Design the block between a motor and a channel-shaped base; it holds a ball screw's thrust bearings. 1,000 a year. Datum: the joint with the base, on the screw axis.

- Base: 66 × 62.5 above its feet, its top 31 above the axis; four M4 threads on 54 × 30, centred 0.5 below the axis; two 4 mm dowels 54 apart, 24.5 below.
- Bearings: two of 10 × 26 × 8 and a 0.5 shim, entered from the joint, under a plate on four M3 at 30 × 21. Thrust 800 N either way. The shim is picked in steps of 0.05, so that the seated plate just nips the pair.
- Screw nose ends 41 from the joint; the motor's shaft must end 10 short of it. Coupling 20 across.
- Motor: NEMA 23, 21 mm shaft.
- Radial screws reached from above at 25, 36 and 56.
- Motor cover: inside 63 × 58.5, centred 0.25 below the axis.
- Top covers: 30 wide, undersides 26.8 above the axis, M3 pairs 18 apart at 6, 18 and 65.
- M4 buffer, 21 above.
- Two 2 mm leads with plugs fitted pass 28.5 left, 6 above.

Adding shaft, gap and screw nose, 21 + 10 + 41, puts the motor's face 72 mm from the joint. That is a 70 mm body plus a 2 mm spigot, which enters the motor cover with 0.3 mm clearance a side.

I mill it from 6061-T6 billet so that one piece holds both the 38.1 mm motor pilot and the 26 mm bearing seat. The seat is 16.5 mm deep, nominally the pair and its shim; picking the shim takes up the tolerances of seat and bearings, so that the plate nips the outer rings. It ends at a 21 mm throat, whose shoulder backs the outer rings.

A 30 mm chamber houses the coupling. The window above it is 22 × 37 mm and spans 23 to 60 mm from the joint, so all three radial screws can be reached.

The base screws sit in counterbores 38 mm deep, leaving 32 mm of grip for M4 × 40. The spigot is waisted to 44 mm to clear them. The leads lie in a 6.5 mm bore with a 2.2 mm slit to the side, so their plugs need not pass through.

The model, in build123d:

```python
"""Drive block. The joint with the base is at y = 70 and the screw axis at x = 0, z = 32; z points up, and x to the right as seen from the motor."""

import math
from build123d import *

BODY_W, BODY_TOP, CORNER_R = 66, 63, 3
SOLE_Z = 0.5
AXIS_Z = 32
EDGE, SMALL_EDGE = 0.5, 0.3  # edge breaks and lead-ins
PORT_DX, PORT_DZ, PORT_Z = 54, 30, 31.5
PORTS = [(i * PORT_DX / 2, PORT_Z + j * PORT_DZ / 2) for i in (-1, 1) for j in (-1, 1)]
PITCH = {2: 0.4, 3: 0.5, 4: 0.7, 5: 0.8, 6: 1}
CLEAR = {2: 2.4, 3: 3.4, 4: 4.5}
TAP_MOUTH, TAP_RUNOUT, DRILL_POINT = 0.2, 3, 140  # chamfer, pitches drilled past the thread, degrees
REAM_STOCK, REAM_RUNOUT, M4_SINK_D, M3_TAP = 0.2, 0.5, 8, 6
MOTOR_SQUARE = 47.14
PILOT_D = 38.1
MOTOR_HOLES = [(i * MOTOR_SQUARE / 2, AXIS_Z + j * MOTOR_SQUARE / 2) for i in (-1, 1) for j in (-1, 1)]
HOUSING_WALL = 2
HOUSING_SIDE = 1.5
SPIGOT_H, SPIGOT_PLAY, SPIGOT_R = 2, 0.3, 2
ROOM_W, ROOM_H, ROOM_Z = BODY_W - 2 * HOUSING_SIDE, BODY_TOP - SOLE_Z - 2 * HOUSING_WALL, (BODY_TOP + SOLE_Z) / 2
BLOCK_L, CHAMBER_D, CHAMBER_END, PILOT_DEPTH, THROAT_D = 70, 30, 50, 2.5, 21
WAIST_W, WAIST_H, WAIST_R = 44, 39, 4
WINDOW_W, WINDOW_L, WINDOW_Y, WINDOW_R, WINDOW_FLOOR = 22, 37, 28.5, 7, 41
BLOCK_GRIP = 32
WIREWAY_D, WIREWAY, SLIT_W, SLIT_DEPTH = 6.5, (-28.5, 38), 2.2, 4
DUCT_Z = 38.5
DUCT_H = 4.5
DUCT_MOUTH = 3.3
MOUTH_Z = DUCT_Z + DUCT_H - DUCT_MOUTH
DOWEL_D = 4
DOWEL_HOLE = 6
DOWEL_PLAY = 0.02
DOWEL_Z = 7.5
DOWELS = [(i * PORT_DX / 2, DOWEL_Z) for i in (-1, 1)]
COVER_T = 5
COVER_TOP = 63.8
COVER_BED_W = 31
COVER_GAP = 0.5
COVER_SCREW_DX = 18
LID_L, LID_SCREW_END, COVER_SCREW_END = 56, 4.5, 7
COVER_Z = COVER_TOP - COVER_T
COVER_START = LID_L + 2 * COVER_GAP
BLOCK_COVER_SCREWS = [(i * COVER_SCREW_DX / 2, y) for y in (COVER_GAP + LID_SCREW_END, COVER_GAP + LID_L - LID_SCREW_END, COVER_START + COVER_SCREW_END) for i in (-1, 1)]
THRUST_D = 26
THRUST_W = 8
SHIM_T = 0.5
PLATE_DX = 30
PLATE_DZ = 21
PLATE_HOLES = [(i * PLATE_DX / 2, j * PLATE_DZ / 2) for i in (-1, 1) for j in (-1, 1)]
BUFFER_TAP = 9.2
BUFFER_Z = 53
MOTOR_TAP = 9
THRUST_SEAT = 2 * THRUST_W + SHIM_T
ON = (Align.CENTER, Align.CENTER, Align.MIN)
ALONG = (0, 1, 0)


def fore(x, y, z):
    """A place whose z points to the motor end and whose y points up."""
    return Plane((x, y, z), (1, 0, 0), (0, -1, 0)).location


def aft(x, y, z):
    """A place whose z points to the joint with the base and whose y points up."""
    return Plane((x, y, z), (-1, 0, 0), (0, 1, 0)).location


def both_sides(half):
    """A symmetric outline from the corners of its right half."""
    return half + [(-x, *rest) for x, *rest in reversed(half)]


def outline(corners, plane=Plane.XZ):
    """A sketch through corners (u, v) or (u, v, radius)."""
    with BuildSketch(plane) as sketch:
        Polygon(*[c[:2] for c in corners], align=None)
        for u, v, radius in [c for c in corners if len(c) == 3]:
            fillet(sketch.vertices().sort_by_distance((u, v, 0))[0], radius)
    return sketch.sketch


def stepped_hole(*steps):
    """Cuts a hole through (diameter, depth) steps at each current location."""
    with BuildPart() as cutter:
        revolve(outline([(0, 0), (0, -steps[-1][1]), *[(d / 2, -depth) for d, depth in reversed(steps) if d]]), Axis.Z)
    add(cutter.part, mode=Mode.SUBTRACT)


def mouth(d, depth=0, edge=EDGE):
    return (d + 2 * edge, depth), (d, depth + edge)


def point(d):
    """Length of a drill's point."""
    return d / 2 / math.tan(math.radians(DRILL_POINT / 2))


def tapped_hole(size, depth):
    core, drilled = size - PITCH[size], depth + TAP_RUNOUT * PITCH[size]
    stepped_hole(*mouth(size, edge=TAP_MOUTH), (size, depth), (core, depth), (core, drilled), (0, drilled + point(core)))


def dowel_hole(depth):
    d, core, drilled = DOWEL_D + DOWEL_PLAY, DOWEL_D - REAM_STOCK, depth + REAM_RUNOUT
    stepped_hole(*mouth(d, edge=SMALL_EDGE), (d, depth), (core, depth), (core, drilled), (0, drilled + point(core)))


PLAIN_SECTION = both_sides([(BODY_W / 2, SOLE_Z, CORNER_R), (BODY_W / 2, BODY_TOP, CORNER_R)])
SPIGOT_X = ROOM_W / 2 - SPIGOT_PLAY
SPIGOT_SECTION = both_sides([(SPIGOT_X, ROOM_Z + j * (ROOM_H / 2 - SPIGOT_PLAY), SPIGOT_R) for j in (-1, 1)])
WAISTED_SECTION = both_sides([
    SPIGOT_SECTION[0], (SPIGOT_X, PORT_Z - WAIST_H / 2, SPIGOT_R), (WAIST_W / 2, PORT_Z - WAIST_H / 2, WAIST_R),
    (WAIST_W / 2, PORT_Z + WAIST_H / 2, WAIST_R), (SPIGOT_X, PORT_Z + WAIST_H / 2, SPIGOT_R), SPIGOT_SECTION[1]])


def end_edges(part, *ys):
    return [e for y in ys for e in part.edges().filter_by_position(Axis.Y, y - 0.01, y + 0.01)]


def cover_bed(start, end):
    with Locations((0, (start + end) / 2, COVER_Z)):
        Box(COVER_BED_W, end - start, COVER_T, align=ON, mode=Mode.SUBTRACT)


with BuildPart() as block:
    extrude(outline(PLAIN_SECTION), BLOCK_L, ALONG)
    extrude(outline(WAISTED_SECTION), -SPIGOT_H, ALONG)
    chamfer(end_edges(block, -SPIGOT_H, BLOCK_L), EDGE)
    cover_bed(-SPIGOT_H, BLOCK_L)
    with Locations(fore(0, -SPIGOT_H, AXIS_Z)):  # NEMA 23 pilot, coupling chamber
        stepped_hole(*mouth(PILOT_D), (PILOT_D, PILOT_DEPTH), (CHAMBER_D, PILOT_DEPTH), (CHAMBER_D, SPIGOT_H + CHAMBER_END))
    with Locations(aft(0, BLOCK_L, AXIS_Z)):  # H7 seat of the two 7000 bearings
        stepped_hole(*mouth(THRUST_D), (THRUST_D, THRUST_SEAT), (THROAT_D, THRUST_SEAT), (THROAT_D, BLOCK_L - CHAMBER_END))
    with BuildSketch(Plane.XY.offset(WINDOW_FLOOR)):
        with Locations((0, WINDOW_Y)):
            RectangleRounded(WINDOW_W, WINDOW_L, WINDOW_R)
    extrude(amount=COVER_Z - WINDOW_FLOOR, mode=Mode.SUBTRACT)
    with Locations(*[fore(x, 0, z) for x, z in PORTS]):
        CounterBoreHole(CLEAR[4] / 2, M4_SINK_D / 2, BLOCK_L - BLOCK_GRIP)
    with Locations(fore(WIREWAY[0], 0, WIREWAY[1]), aft(WIREWAY[0], BLOCK_L, WIREWAY[1])):
        stepped_hole(*mouth(WIREWAY_D), (WIREWAY_D, BLOCK_L / 2))
    with Locations((-BODY_W / 2, 0, MOUTH_Z)):  # the sensors' leads are laid in from the side, with their plugs on
        Box(SLIT_DEPTH, BLOCK_L, SLIT_W, align=Align.MIN, mode=Mode.SUBTRACT)
    with Locations(*[fore(x, -SPIGOT_H, z) for x, z in MOTOR_HOLES]):
        tapped_hole(4, MOTOR_TAP)
    with Locations(*[aft(x, BLOCK_L, AXIS_Z + z) for x, z in PLATE_HOLES]):
        tapped_hole(3, M3_TAP)
    with Locations(aft(0, BLOCK_L, BUFFER_Z)):
        tapped_hole(4, BUFFER_TAP)
    with Locations(*[aft(x, BLOCK_L, z) for x, z in DOWELS]):
        dowel_hole(DOWEL_HOLE)
    with Locations(*[(x, y, COVER_Z) for x, y in BLOCK_COVER_SCREWS]):
        tapped_hole(3, M3_TAP)

result = block.part
```
